This is the moving half of a robot's shoulder: two wires pull on it to raise the arm. Datum: the 1.2 mm hinge pin, with the arm's axis running forward from it.

It works in a fork 3.2 mm wide. Behind and below the pin the fork leaves a radius of 3.6 mm; ahead of it, 2.0 mm. Above, only the fork's ears stand in the way, 1.8 mm in radius round the pin and 5.0 mm wide overall. At rest it lies on the fork's floor, 1.7 mm below the arm's axis. The arm is a 2.5 mm rod whose 45° wedge end, with a 0.9 mm tip, starts 5.3 mm ahead.

The wires are 0.15 mm thick and reach 90 °C. They come from a hook 59 mm ahead, 2.7 mm apart and 3.2 mm above the axis, and leave behind the fork, up to 136° round from the arm's upper side. With 2.4 N in each they must give 10.5 N mm at 30° open, and those 30° may use at most 1.6 mm of wire. Bend them as gently as the room allows; 7.5 mm radius would be ideal. 40 a year.

Torque and wire travel box in the lever: at least 2.2 mm at 30°, or 2.7 with friction, and at most about 3 mm on average. A saddle concentric with the pin would then bend the wire at no more than about 20 of its diameters. I move the saddle's centre 1.0 mm ahead of the pin and 0.2 mm below, which allows a groove radius of 3.6 mm, or 24 diameters. The lever falls from 3.15 mm at rest to 2.75 at 30°, so the wires use 1.5 mm and would give 2 x 2.4 x 2.75 = 13.2 N mm without friction. On PTFE paint (0.1) the 101° of groove takes 16 % of that and the bearing 4 %, which leaves 10.6 N mm. With the centre 1.2 mm ahead, the lever at 30° would be only 2.54 mm, and friction would leave 9.8 N mm: 0.7 too little.

The saddle runs 140° back from the arm's upper side, past the last point of contact, which this centre puts at 136°. The tail's rim ends 3.43 mm from the pin, inside the fork's 3.6. Each wire has its own groove, 0.2 mm deep. Two guide tubes ahead of it widen toward the hook, so the straight wire doesn't touch them.

It is printed in a clear heat-resistant resin that stays stiff under load to 100 °C at least, and cured with heat as the resin's maker directs. An ordinary grade softens at about 60 to 70 °C, and the wires would sink into their grooves at 90 °C. The tongue is 3.0 mm wide, and its bearing is drilled to 1.3 mm to leave room for PTFE paint, which also goes on the polished grooves.

The model, in OpenSCAD:

```openscad
// Arm knuckle. About the shoulder pin; the arm leaves along y. The tongue runs on the pin, and its saddle has a groove for each leg of the wire.
// The wire reaches 90 degrees C, so the resin is a heat-resistant one.

$fn = 96;
eps = 0.01;

RIGHT = 1;
LEFT = -1;
SIDES = [RIGHT, LEFT];
DOWEL = 2.5;
SLIP_COAT = 0.02;  // air-drying PTFE paint in the grooves and the bearing
SLEEVE = 4.8;
SLEEVE_ROUND = 0.4;  // and the blend on its rim
BORE = DOWEL + 0.1;  // glue gap
LEAD_IN = 0.3;  // at the mouths of the socket and the pin hole
SOCKET_FLOOR = 0.8;
// the arm ends in two flats at 45 degrees, which clock it in its socket
WEDGE_TIP = 0.9;
WEDGE_ROOM = 0.1;
ARM_SOCKET = [4.5, 10.2];
TONGUE = 3.0;
TONGUE_DEPTH = 3.4;
// radius of its grooves, and centre; it stands higher than the ears
SADDLE = 3.6;
SADDLE_Y = 1.0;
SADDLE_Z = -0.2;
// from the arm's upper side toward the back
SADDLE_NOSE = -30;
SADDLE_TAIL = 140;
GROOVE_X = 1.0;
GROOVE_FLOOR = 0.3;
GROOVE_WIDTH = 0.7;
GROOVE_DEPTH = 0.2;
GUIDE_D = 2.5;
GUIDE_WEB = 1.2;
// the tubes' axes, and how far out the knuckle's body carries them
GUIDE_X = 1.35;
GUIDE_OFFSET = 3.2;
GUIDE_ROOT = 2.7;
// an arm guide's bore widens from the saddle to its mouth, and never touches the wire
GUIDE_BORE = 0.8;
ARM_MOUTH = 1.6;
ARM_GUIDE = [0.6, 7.5];
BEARING = 1.3;
MUSCLE = 0.15;
WIRE_LIFT = SLIP_COAT + MUSCLE / 2;  // of the wire's middle above what it lies on
WIRE_RADIUS = SADDLE + WIRE_LIFT;
RIM = SADDLE + GROOVE_DEPTH;
ALONG_Y = [-90, 0, 0];

// The room for a dowel, along z, with its lead-in. Pushed home, a wedge's flats bed in the vee without play, and its tip stays free.
module socket_room(floor, mouth) {
    bottom = floor - WEDGE_ROOM;
    difference() {
        rotate_extrude()
            polygon([
                [0, bottom],
                [BORE / 2, bottom],
                [BORE / 2, mouth - LEAD_IN],
                [BORE / 2 + LEAD_IN, mouth],
                [BORE / 2 + LEAD_IN, mouth + eps],
                [0, mouth + eps]
            ]);
        translate([0, 0, floor - WEDGE_TIP / 2])
            rotate([90, 0, 0])
                linear_extrude(2 * BORE, center = true)
                    polygon([[0, 0], [-BORE, BORE], [-BORE, -BORE], [BORE, -BORE], [BORE, BORE]]);
    }
}

// The outside of a socket, along z, with its rim blended.
module sleeve(start, mouth) {
    rotate_extrude()
        polygon(concat(
            [[0, start], [SLEEVE / 2, start]],
            [for (a = [0 : 5 : 90])
                [SLEEVE / 2 - SLEEVE_ROUND * (1 - cos(a)), mouth - SLEEVE_ROUND * (1 - sin(a))]],
            [[0, mouth]]
        ));
}

// Two guide tubes on the web that joins them to their knuckle.
module guide_section() {
    translate([-GUIDE_X, GUIDE_OFFSET - GUIDE_WEB])
        square([2 * GUIDE_X, GUIDE_WEB]);
    for (hand = SIDES)
        translate([hand * GUIDE_X, GUIDE_OFFSET])
            circle(d = GUIDE_D);
}

// The wire's way through an arm guide: a cone from the saddle's crest to the middle of the mouth.
module arm_bore(hand) {
    throat = [hand * GROOVE_X, ARM_GUIDE[0], SADDLE_Z + WIRE_RADIUS];
    mouth = [hand * GUIDE_X, ARM_GUIDE[1], GUIDE_OFFSET];
    way = mouth - throat;
    translate((throat + mouth) / 2)
        rotate([0, acos(way[2] / norm(way)), atan2(way[1], way[0])])
            cylinder(h = norm(way) + LEAD_IN, r1 = GUIDE_BORE / 2, r2 = ARM_MOUTH / 2, center = true);
}

module tongue() {
    rotate([90, 0, 90])
        linear_extrude(TONGUE, center = true) {
            circle(d = TONGUE_DEPTH);
            translate([0, -TONGUE_DEPTH / 2])
                square([ARM_SOCKET[0], TONGUE_DEPTH]);
            translate([ARM_GUIDE[0], 0])
                square([ARM_SOCKET[0] - ARM_GUIDE[0], GUIDE_ROOT]);
        }
}

module saddle() {
    translate([0, SADDLE_Y, SADDLE_Z])
        rotate([90, 0, 90])
            rotate([0, 0, 90 + SADDLE_NOSE])
                rotate_extrude(angle = SADDLE_TAIL - SADDLE_NOSE)
                    difference() {
                        translate([0, -TONGUE / 2])
                            square([RIM, TONGUE]);
                        for (hand = SIDES)
                            translate([RIM, hand * GROOVE_X])
                                polygon([
                                    [eps, -GROOVE_WIDTH / 2],
                                    [eps, GROOVE_WIDTH / 2],
                                    [0, GROOVE_WIDTH / 2],
                                    [-GROOVE_DEPTH, GROOVE_FLOOR / 2],
                                    [-GROOVE_DEPTH, -GROOVE_FLOOR / 2],
                                    [0, -GROOVE_WIDTH / 2]
                                ]);
                    }
}

// The pin's hole, along x, with its lead-in on the left.
module bearing() {
    rotate([0, 90, 0]) {
        cylinder(h = TONGUE + 2 * eps, d = BEARING, center = true);
        translate([0, 0, -TONGUE / 2 - eps])
            cylinder(h = LEAD_IN + eps, r1 = BEARING / 2 + LEAD_IN + eps, r2 = BEARING / 2);
    }
}

difference() {
    union() {
        difference() {
            union() {
                tongue();
                rotate(ALONG_Y)
                    sleeve(ARM_SOCKET[0], ARM_SOCKET[1]);
                translate([0, ARM_GUIDE[1], 0])
                    rotate([90, 0, 0])
                        linear_extrude(ARM_GUIDE[1] - ARM_GUIDE[0])
                            guide_section();
            }
            for (hand = SIDES)
                arm_bore(hand);
        }
        saddle();
    }
    bearing();
    rotate(ALONG_Y)
        socket_room(ARM_SOCKET[0] + SOCKET_FLOOR, ARM_SOCKET[1]);
}
```
